This is the top cover of a palm-sized quadcopter. It closes the body and four hollow arms; 200,000 are needed a year. Datum: floor under the centre, nose toward −y. On each arm, u runs outward from the motor's axis, v across.

- Lower shell: seam at z = 22.5 mm, dropping to 18 between y = −15.4 and −17; body 26 wide, from y = −24.2 to 26.3; arms about 6 wide, 12 at the motor.
- Arm pockets, 2.7 by 1.0, 1 deep: u = −24.4, −18.7, −13; v = ±1.9, ±1.8, ±1.9. They must stop the halves sliding.
- Electronics below, up to z = 27.3.
- Motors at (±32, ±32), 7.0 across, tops at z = 31; none may lift out. Hubs, 3.8 across, turn from z = 31.9.
- Guards sit at z = 26.6: 7.1 bore, opened to radius 4.75 over ±52° outward; inner keyway 2.25 wide, 1.1 high.
- Guard screws, 1.2 mm, at u = 5.7, v = 2.3, enter 2.7 mm spigots topping at z = 24.2.
- Two 1.2 mm screws from below, y = −18 and 23.2.
- Clockwise propellers go on the arms at (32, −32) and (−32, 32); these two need a mark.
- Landing: 5 N upward at u = 2.3.

One cover has to close the body, stiffen the arms and trap four motors. I mould it in ABS with 1.05 mm walls, shaped for a straight pull.

Over each can stands a hood, 4.55 mm in radius, filling the guard's outward opening. Its lip comes in to 2.65 mm radius, 0.1 mm above the can, so it overlaps the top edge by 0.85 mm and still clears the turning hub. A core pin from below forms the 7.1 mm bore and the lip's underside, so no slide is needed.

A ramp 2 mm wide ends in a toe 0.9 mm high, which fits the guard's keyway. Beside the motor a 2.9 mm socket takes the spigot with 0.2 mm of play; the tabs, with only 0.05 mm a side, locate the arms. They also carry the shear between the halves when a landing bends the arm.

Two 3 mm bosses with 0.95 mm pilots take the screws from below.

The part in CadQuery (millimetres):

```python
"""Upper shell."""

import math
import cadquery as cq

MOTOR_XY = 32
ARM_REACH = MOTOR_XY * math.sqrt(2)
CORNERS = {"front right": (225, 1, 3), "front left": (315, -1, 1), "rear left": (45, 1, 9), "rear right": (135, -1, -4)}
SEAM_Z, NOSE_SEAM_Z = 22.5, 18
NOSE_STEP_Y, NOSE_HALF = (-17, -15.4), 10.9  # where the seam climbs from the nose to the arms
WALL, RIB, DRAFT = 1.05, 0.9, 1.5
SLOPE = math.tan(math.radians(1))  # draft of ribs, bosses and windows
LEAD_IN = 0.3
MARK_D = 1.2
MARK_H = 0.15
ARM_MARK_X = -15
CANOPY = [(-24.5, 0.7, 17.4, 18.9, 2.4, 0), (-22.6, 5, 17.4, 20.2, 2.8, 0.45), (-20, 7.5, 17.4, 21.9, 3, 0.4),
          (-16.5, 9.9, 17.5, 24.1, 3, 0), (-12, 11.7, 19.5, 26.4, 2.9, 0), (-5, 12.7, 21.6, 28.6, 2.5, 0),
          (2, 13, 22, 29.6, 2.3, 0), (9, 12.3, 22, 29.8, 2.3, 0), (15, 10.4, 22, 29.3, 2.4, 0),
          (20, 8.2, 22, 28.4, 2.7, 0), (23.5, 6.2, 22, 27.6, 3, 0), (25.5, 4, 22, 26.8, 3, 0), (26.3, 1, 22, 25.2, 2.6, 0)]
FLUTE_X, FLUTE_W = 3.1, 1.8  # the wall bulges inward behind the nose's two scoops
SCOOP_R, SCOOP_LINE = 4, ((2.8, -23, 19.1), (3.3, -17, 23.85))
CHEEK, CHEEK_WAY = (7.4, -18.8, 20.45), (0.63, -0.62, 0.46)  # a point of the flat on each side of the nose, and the way that it faces
ARM = [(-35.5, 3.4, 25, 1.8), (-28, 3.1, 24.8, 1.7), (-20, 2.9, 24.4, 1.7), (-13, 3, 24.5, 1.8), (-9, 3.8, 25.1, 2.1),
       (-4, 5.3, 26.1, 2.6), (0.5, 5.9, 26.3, 2.8), (4, 5.5, 26.2, 2.7), (7.5, 3.7, 25.4, 2.4), (9.6, 0.8, 23.8, 2.2)]
ARM_FLOOR_Z = 21.2
ARM_GABLE = 0.3
ARM_TOP = [(x, half, SEAM_Z - 0.4, z, n, 0) for x, half, z, n in ARM]
TABS = [(-24.4, 1.9), (-18.7, 1.8), (-13, 1.9)]
TAB_L = 2.6
TAB_Z = (21.6, 23.2)
CAN_L = 20
MOTOR_Z = 11
CAN_CLEAR_D = 7.1
RING_SEAT_Z = 26.6
RAMP_W, KEY_H = 2, 0.9
RAMP = [(-12, 23.8), (-3, 23.8), (-3, RING_SEAT_Z + KEY_H), (-4.9, RING_SEAT_Z + KEY_H), (-5, 28.3), (-5.7, 28.3), (-8.4, 25.8), (-12, 24.2)]
HOOD_R = 4.55
HOOD_HALF_ANGLE = 52
HOOD_TOP_Z = 31.9
LIP_R, LIP_Z = 2.65, MOTOR_Z + CAN_L + 0.1  # the hood's lip lies over the can and keeps the motor in
SCREW_L = 3.5
PILOT_D = 0.95
TIP_ROOM = 0.5
CLEAR_D = 1.5
BOSS_D = 3
SHELL_SCREWS = [(-18, 17.1, NOSE_SEAM_Z), (23.2, 21.75, SEAM_Z)]  # y, z of the head's seat, z of the seam; the rear head is sunk into the lower shell, clear of the battery
GUARD_SCREW = (5.7, 2.3)
SPIGOT_D, SPIGOT_Z, SPIGOT_PLAY, SLEEVE_D, SLEEVE_Z, PAD_D = 2.7, 24.2, 0.1, 4.7, 23.2, 4
RING_R = 4.7
ARMS = [cq.Location((0, 0, 0), (0, 0, 1), way) * cq.Location((ARM_REACH, 0, 0)) for way, _, _ in CORNERS.values()]


def eased(rows, count):
    """Rows at even steps on a curve through the given ones that never overshoots them."""
    steps = [math.hypot(b[0] - a[0], b[1] - a[1]) for a, b in zip(rows, rows[1:])]
    rates = [[(v - u) / h for u, v in zip(a, b)] for a, b, h in zip(rows, rows[1:], steps)]
    slopes = [rates[0], *([2 * p * q / (p + q) if p * q > 0 else 0 for p, q in zip(a, b)] for a, b in zip(rates, rates[1:])), rates[-1]]
    out = []
    for i in range(count):
        s, k = i * sum(steps) / (count - 1), 0
        while k < len(steps) - 1 and s > steps[k]:
            s, k = s - steps[k], k + 1
        t, h = s / steps[k], steps[k]
        out.append(tuple((1 + 2 * t) * (1 - t) ** 2 * a + t * (1 - t) ** 2 * h * p + t * t * (3 - 2 * t) * b + t * t * (t - 1) * h * q
                         for a, b, p, q in zip(rows[k], rows[k + 1], slopes[k], slopes[k + 1])))
    return out


def arch(x, half, base, crown, fullness, flute, points, gable):
    """One section of a skin: a drafted superellipse that stands on, or hangs from, its open side. A gable raises its crown to a crease."""
    high, rim = crown - base, []
    lean = min(math.tan(math.radians(DRAFT)) * abs(high), 0.4 * half)
    for k in range(points):
        c, s = math.cos(math.pi * k / (points - 1)), abs(math.sin(math.pi * k / (points - 1)))
        r = (abs(c) ** fullness + s ** fullness) ** (-1 / fullness)
        y = (half - lean * r * s) * r * c
        rim.append(cq.Vector(x, y, base + r * s * (high - flute * math.exp(-((abs(y) - FLUTE_X) / FLUTE_W) ** 2)) + gable * (1 - abs(y) / half) ** 2))
    runs = (rim[:points // 2 + 1], rim[points // 2:]) if gable else (rim,)
    return cq.Wire.assembleEdges([*(cq.Edge.makeSpline(run, parameters=list(range(len(run)))) for run in runs), cq.Edge.makeLine(rim[-1], rim[0])])


def inset(rows, depth):
    """The rows of the room that lies at a depth inside a skin."""
    fine, out = eased(rows, 200), []
    for a, (x, half, base, crown, fullness, flute), b in zip(fine, fine[1:], fine[2:]):
        side = math.copysign(1, crown - base)
        half -= depth * math.hypot(1, (b[1] - a[1]) / (b[0] - a[0]))
        crown -= side * depth * math.hypot(1, (b[3] - a[3]) / (b[0] - a[0]))
        if half > 0.9 and side * (crown - base) > 0.3 and rows[0][0] + depth < x < rows[-1][0] - depth:
            out.append((x, half, base - side * 0.1, crown, fullness, flute))
    return out


def skin(rows, depth=0, sections=22, points=13, gable=0):
    """A smooth solid along x through the rows, or the room at a depth inside it."""
    wires = [arch(*row[:5], row[5] * depth / WALL, points, gable) for row in eased(inset(rows, depth) if depth else rows, sections)]
    return cq.Workplane(obj=cq.Solid.makeLoft(wires))


def canopy(depth=0):
    return skin(CANOPY, depth, 30, 25).rotate((0, 0, 0), (0, 0, 1), 90)


def arm_top(depth=0):
    return skin(ARM_TOP, depth, gable=0 if depth else ARM_GABLE)


def slab(outline, width, plane="XZ", spread=0):
    """An outline on an upright plane, extruded evenly to both sides; with spread, each side leans out by that slope toward the top."""
    low, high = min(z for _, z in outline), max(z for _, z in outline)
    grow = spread * (high - low)
    solid = cq.Workplane(plane).polyline(outline).close().extrude(width / 2 + 2 * abs(grow), both=True)
    if spread:
        sides = [(-width / 2 + grow, low), (width / 2 - grow, low), (width / 2, high), (-width / 2, high)]
        solid = solid.intersect(cq.Workplane("YZ" if plane == "XZ" else "XZ").polyline(sides).close().extrude(50, both=True))
    return solid


def wedge(x, y, length, width, z_root, z_tip):
    """A rib or window, length by width at its tip, that grows by the draft toward its root."""
    grow = 2 * SLOPE * abs(z_tip - z_root)
    return (
        cq.Workplane("XY", origin=(x, y, z_root))
        .rect(length + grow, width + grow)
        .workplane(offset=z_tip - z_root)
        .rect(length, width)
        .loft(ruled=True)
    )


def turned(*profile):
    """A solid of revolution about z from its (radius, z) profile."""
    return cq.Workplane("XZ").polyline(profile).close().revolve(360, (0, 0, 0), (0, 1, 0))


def post(d, z_root, z_tip):
    """A boss or core pin, d across at its tip, that grows by the draft toward its root."""
    return turned((0, z_root), (d / 2 + SLOPE * abs(z_tip - z_root), z_root), (d / 2, z_tip), (0, z_tip))


def pilot(z_mouth, z_end):
    """A tapping screw's pilot hole with its lead-in."""
    way, r = math.copysign(1, z_end - z_mouth), PILOT_D / 2
    return turned((0, z_mouth), (r + 0.2, z_mouth), (r, z_mouth + way * LEAD_IN), (r, z_end), (0, z_end))


def sector(radius, half_angle, z_foot, z_top):
    """A drafted slice about +x, with its point on the axis."""
    rim = [(radius * math.cos(math.radians(a)), radius * math.sin(math.radians(a))) for a in (-half_angle, 0, half_angle)]
    return cq.Workplane("XY", origin=(0, 0, z_foot)).polyline([(0, 0), *rim]).close().extrude(z_top - z_foot, taper=1)


def tabs(play=0):
    """The tabs that hang from an arm's upper half, or, with play, their pockets in the lower half."""
    tab = wedge(0, 0, TAB_L + 2 * play, RIB + 2 * play, TAB_Z[1], TAB_Z[0] - 2 * play)
    if not play:
        tab = tab.faces("<Z").edges().chamfer(0.2)
    return [tab.translate((x, side * y, 0)) for x, y in TABS for side in (1, -1)]


def spigot(play=0):
    """The boss for a guard's screw, or, with play, its socket."""
    r = SPIGOT_D / 2 + play
    return turned((0, ARM_FLOOR_Z - 0.2), (r + 0.05, ARM_FLOOR_Z - 0.2), (r, SPIGOT_Z - LEAD_IN), (r - LEAD_IN, SPIGOT_Z), (0, SPIGOT_Z)).translate((*GUARD_SCREW, 0))


def pip():
    """A round mark whose top lies at z = 0."""
    return turned((0, -0.6), (MARK_D / 2 + 0.15, -0.6), (MARK_D / 2 - 0.15, 0), (0, 0))


def upper_space():
    """All that lies above the level of the arms' seam."""
    return cq.Workplane("XY", origin=(0, 0, SEAM_Z)).box(140, 140, 30, centered=(True, True, False))


def above_seam():
    """All that lies above the seam between the shells."""
    nose = [(-30, NOSE_SEAM_Z), (NOSE_STEP_Y[0], NOSE_SEAM_Z), (NOSE_STEP_Y[1], SEAM_Z), (-31, SEAM_Z)]
    return upper_space().union(slab(nose, 2 * NOSE_HALF, "YZ"))


def can_room():
    """The bore round a motor, up to the hood's lip."""
    return turned((0, SEAM_Z - 1), (CAN_CLEAR_D / 2 + 0.08, SEAM_Z - 1), (CAN_CLEAR_D / 2, LIP_Z - 0.25), (CAN_CLEAR_D / 2 - 0.25, LIP_Z), (0, LIP_Z))


def screw_way():
    """The hole for a guard's screw, from the pad down into the socket."""
    return post(CLEAR_D, RING_SEAT_Z + 0.5, SPIGOT_Z - 0.5).translate((*GUARD_SCREW, 0))


def placed(places, *parts):
    """Copies of the parts at each of the places."""
    return cq.Workplane("XY").newObject([part.val().moved(place) for place in places for part in parts])


hood = turned(
    (LIP_R - 0.1, RING_SEAT_Z - 0.5), (HOOD_R + 0.09, RING_SEAT_Z - 0.5), (HOOD_R, HOOD_TOP_Z - LEAD_IN), (HOOD_R - LEAD_IN, HOOD_TOP_Z), (LIP_R, HOOD_TOP_Z)
).intersect(sector(2 * HOOD_R, HOOD_HALF_ANGLE, RING_SEAT_Z - 0.6, HOOD_TOP_Z + 0.1))

arm = (
    arm_top()
    .union(post(2 * RING_R, RING_SEAT_Z - 2.6, RING_SEAT_Z))
    .union(slab(RAMP, RAMP_W, spread=-SLOPE))
    .union(post(PAD_D, SLEEVE_Z + 0.1, RING_SEAT_Z).translate((*GUARD_SCREW, 0)))  # a pad under the guard's web
    .union(hood)
    .intersect(upper_space())
    .cut(can_room())
)

# round the spigot
sleeve = post(SLEEVE_D, RING_SEAT_Z, SLEEVE_Z).translate((*GUARD_SCREW, 0)).intersect(arm_top(WALL / 2))

# for the shell screws, cored up to the wall
bosses = wedge(0, SHELL_SCREWS[1][0] + BOSS_D / 2, BOSS_D - 0.4, BOSS_D, 30, SEAM_Z)
for y, _, seam in SHELL_SCREWS:
    bosses = bosses.union(post(BOSS_D, seam + 8, seam).translate((0, y, 0)))
bosses = bosses.intersect(canopy(WALL / 2))

shell = canopy().intersect(above_seam())
for side in (1, -1):  # two scoops leave a ridge down the nose, and each cheek is a flat with a creased edge
    low, high = (cq.Vector(side * x, y, z) for x, y, z in SCOOP_LINE)
    along = high - low
    scoop = cq.Plane((low + high) * 0.5, along.cross(cq.Vector(0, 0, 1)), along)
    shell = shell.cut(cq.Workplane(scoop).moveTo(0, -SCOOP_R).circle(SCOOP_R).extrude(8, both=True))
    cheek = cq.Plane((side * CHEEK[0], *CHEEK[1:]), None, (side * CHEEK_WAY[0], *CHEEK_WAY[1:]))
    shell = shell.cut(cq.Workplane(cheek).rect(100, 100).extrude(50))

shell = (
    shell.union(placed(ARMS, arm))
    .cut(canopy(WALL))
    .cut(placed(ARMS, arm_top(WALL)))
    .union(placed(ARMS, sleeve, *tabs()))
    .cut(placed(ARMS, spigot(SPIGOT_PLAY), screw_way()))
    .union(placed(ARMS[1::2], pip().translate((ARM_MARK_X, 0, ARM[3][2] + ARM_GABLE + MARK_H / 2))))
    .union(bosses)
)
for y, seat, seam in SHELL_SCREWS:
    shell = shell.cut(pilot(seam, seat + SCREW_L + TIP_ROOM + 0.7).translate((0, y, 0)))

result = shell
```
